The side walls of our indoor rover have a front window each, through which visitors see the electronics. We need a trim that hides the cut edge and gives the window a coloured border. On the left side two display cables, 4 and 3.5 mm thick, also run in over this edge, so it must not chafe them.

The wall is 4 mm thick. Its opening is 66.6 mm long and 54.6 mm high, with small rounded corners. The wall ends 8 mm behind the opening, where the next panel begins, and the trim must not cross that joint. One shape should serve both sides of the rover. It carries no load beyond the cables and an occasional finger. Make four a year.

A flange with a sleeve does both jobs: the flange covers the edge, and the sleeve lines the full 4 mm of wall so that the cables never touch the cut. I print it in orange PETG, flange on the bed and sleeve up, so it needs no support and no paint.

The sleeve measures 66.2 x 54.2 mm outside, 0.2 mm clear of the opening on each side, which leaves room for glue. With a 1.6 mm wall it leaves a 63 x 51 mm view. The flange is 77 x 65 mm and reaches 5.2 mm past the opening, enough to hide the gap and still stop about 3 mm short of the panel joint.

It stands 2.4 mm proud with a 0.5 mm chamfer round the outside, and the sleeve's end has a 0.3 mm lead-in. Square inner edges would miss the brief: on the left side the cables would rub on a sharp printed corner. So the inner edge has a 1 mm chamfer at the flange's face and 0.8 mm at the sleeve's end, which leaves 0.5 mm of the sleeve's wall there, and I smooth both with fine sandpaper. Rubbing there still has to be checked with the cables in. The outline is a plain rectangle, so the same piece turns round to fit the other wall.

The part in CadQuery (millimetres):

```python
"""Front frame."""

import cadquery as cq

SIDE_T = 4
LEAD_IN = 0.3
WINDOW_Z, FRONT_WINDOW_Y = (142, 207), (4, 81)
FRAME_W, FRAME_PROUD, FRAME_SLEEVE = 7, 2.4, 1.6
FACE_CHAMFER, END_CHAMFER = 1, 0.8  # of the inner edge, at the flange's face and at the sleeve's end


def window_block(inset, height, both=False):
    (y0, y1), (z0, z1) = FRONT_WINDOW_Y, WINDOW_Z
    return (
        cq.Workplane("XY", origin=((y0 + y1) / 2, (z0 + z1) / 2, 0))
        .rect(y1 - y0 - 2 * inset, z1 - z0 - 2 * inset)
        .extrude(height, both=both)
        .edges("|Z")
        .fillet(1.5)
    )


def inner_edges(part, face):
    return part.newObject(part.faces(face).val().innerWires()[0].Edges())


flange = window_block(0, FRAME_PROUD).faces(">Z").edges().chamfer(0.5)
sleeve = window_block(FRAME_W - FRAME_SLEEVE, -SIDE_T).faces("<Z").edges().chamfer(LEAD_IN)
frame = flange.union(sleeve).cut(window_block(FRAME_W, SIDE_T, both=True))

# The display's cables run over these edges; smooth them after printing
frame = inner_edges(frame, ">Z").chamfer(FACE_CHAMFER)
frame = inner_edges(frame, "<Z").chamfer(END_CHAMFER)

result = frame
```
